We need the piece that joins a robot's basket bar to the link above it.

The link is a flat strip 22 mm wide and 4.76 mm thick, with two 4.5 mm holes 17 mm apart along its middle for M4 x 10 screws. Take the upper hole on the strip's face as datum. The bar is 19 mm in diameter. The centre of its end lies 12.8 mm out from the face and 9.5 mm down, and it runs away at 52° to the face's downward direction.

The bar's end has a slot 8 mm wide, flat-sided for 26.5 mm, in the plane of both axes. Across the slot go one M4 screw 6 mm from the end and two 4 mm dowels at 12.5 and 22 mm.

Basket and food make up to 10 N m here, in any direction as the hand turns. Steam and drips above open food. 800 a year.

All the joints lie in one plane, so a flat profile does the job: 304 plate, cut by laser and milled to 7.94 mm thick. Rolled plate varies by some tenths of a millimetre, too much for the slot, so we start from 10 mm plate and mill both faces to 7.94 mm, +0/-0.05. It then enters the 8 mm slot with at least 0.03 mm a side.

The tongue is 17 mm wide, inside the 19 mm bar, and fills the slot's flat length. Two holes, reamed through bar and tongue together, take the dowels. At 9.5 mm apart they turn 10 N m into about 1,050 N each, or 33 MPa on the tongue's holes. The threaded M4 hole near the bar's end only keeps the bar in place.

The other edge lies on the link over 31 mm, with two M4 threads 6.5 mm deep cut into the plate's edge. That length lets the screws resist tipping in the plane easily.

Sideways is the weak direction. At the first dowel hole, 13 x 7.94² / 6 = 137 mm³ sees at most 73 MPa; on the link, half the thickness as lever puts 1.3 kN on each M4 screw.

The model, in build123d:

```python
"""Tube lug, in the basket holder's frame: its origin is the middle of the robot's tool face, and it is turned 15 degrees from the hand about Z.

The brief's datum, the upper hole on the link's face, lies at (-67.19, 0, -118.32).
The face's downward direction leans 7 degrees from -Z toward -X.
"""

import math
from types import SimpleNamespace as Sizes
from build123d import *

PITCH = {2: 0.4, 3: 0.5, 4: 0.7, 5: 0.8, 6: 1, 8: 1.25, 10: 1.5, 12: 1.75}
HANG = (Align.CENTER, Align.CENTER, Align.MAX)


def section(*corners, plane=Plane.XZ):
    """A closed outline. A third figure chamfers that corner, or rounds it if it is negative."""
    with BuildSketch(plane) as sketch:
        with BuildLine():
            Polyline(*(c[:2] for c in corners), close=True)
        make_face()
        for x, y, size in (c for c in corners if len(c) > 2):
            corner = sketch.vertices().sort_by_distance((x, y, 0))[0]
            chamfer(corner, size) if size > 0 else fillet(corner, -size)
    return sketch.sketch


def drilled(places, d, depth, blind=False, ream=False, bore=None, sink=0):
    """Like holes. places: mouth and direction of each; bore: diameter and depth of a counterbore; sink: diameter of a countersink."""
    return Sizes(places=places, d=d, depth=depth, blind=blind, ream=ream, bore=bore, sink=sink, tap=0)


def tapped(places, m, depth, blind=True, pitch=None, bore=None, run_out=2):
    pitch = pitch or PITCH[m]
    holes = drilled(places, round(m - pitch + 0.01, 1), depth + run_out * pitch * blind, blind, bore=bore)
    holes.tap, holes.pitch, holes.tap_depth = m, pitch, depth
    return holes


def drill(*patterns):
    """Cuts hole patterns into the part that is being built."""
    for h in patterns:
        with Locations(*(Plane(origin=at, z_dir=-along) for at, along in h.places)):
            Cylinder(h.d / 2, h.depth, align=HANG, mode=Mode.SUBTRACT)
            if h.blind:
                with Locations((0, 0, -h.depth)):
                    Cone(0, h.d / 2, 0.3 * h.d, align=HANG, mode=Mode.SUBTRACT)
            if h.tap:
                Cylinder(h.tap / 2, h.tap_depth, align=HANG, mode=Mode.SUBTRACT)
            if h.bore:
                Cylinder(h.bore[0] / 2, h.bore[1], align=HANG, mode=Mode.SUBTRACT)
            if h.sink:
                Cone(0, h.sink / 2, h.sink / 2, align=HANG, mode=Mode.SUBTRACT)


KEY_FIT = 0.02
BAR_Z = -48
BAR_FLATS = 14
LINK_T = 4.76
LINK_X = -60
LINK_LEAN = 7
LINK_TOP = BAR_Z - BAR_FLATS / 2
AT_LINK = Pos(LINK_X, 0, LINK_TOP - LINK_T) * Rot(0, LINK_LEAN, 0)  # in line with the link's face, 59 above its upper hole; x out of the face, z up it
LUG_T = 7.94
LUG_SCREWS = (-59, -76)
TONGUE_W = 17
TONGUE_END = 18.5
GRIP_ENDS = (-8, 177)
AT_GRIP = Pos(-50, 0, -135) * Rot(0, 45, 0)  # x along the bar
GRIP_SCREW = -2
GRIP_DOWELS = (4.5, 14)
GRIP_DOWEL_D = 4


def on_link(x, z):
    """X and Z of a point that lies x out from the link's face and z up it from AT_LINK."""
    p = Plane(AT_LINK).from_local_coords((x, 0, z))
    return p.X, p.Z


def link_places(x):
    return [(Plane(AT_LINK).from_local_coords((x, 0, z)), Plane(AT_LINK).x_dir) for z in LUG_SCREWS]


def lug_outline():
    def on_grip(x, z):
        p = Plane(AT_GRIP).from_local_coords((x, 0, z))
        return p.X, p.Z

    half = TONGUE_W / 2
    return section(on_link(0, LUG_SCREWS[0] + 7), on_link(0, LUG_SCREWS[1] - 7), on_link(9, LUG_SCREWS[1] - 7), on_grip(3, -half), (*on_grip(TONGUE_END, -half), 1),
                   (*on_grip(TONGUE_END, half), 1), on_grip(GRIP_ENDS[0], half), on_link(12, LUG_SCREWS[0] + 5))


def grip_places(xs, y, at=AT_GRIP):
    return [(Plane(at).from_local_coords((x, y, 0)), Plane(at).y_dir * -math.copysign(1, y)) for x in xs]


def lug_holes():
    return [tapped(link_places(0), 4, 6.5), tapped(grip_places([GRIP_SCREW], -LUG_T / 2), 4, LUG_T, blind=False),
            drilled(grip_places(GRIP_DOWELS, LUG_T / 2), GRIP_DOWEL_D - KEY_FIT, LUG_T, ream=True)]


with BuildPart() as lug:
    extrude(lug_outline(), LUG_T / 2, both=True)
    drill(*lug_holes())

result = lug.part
```
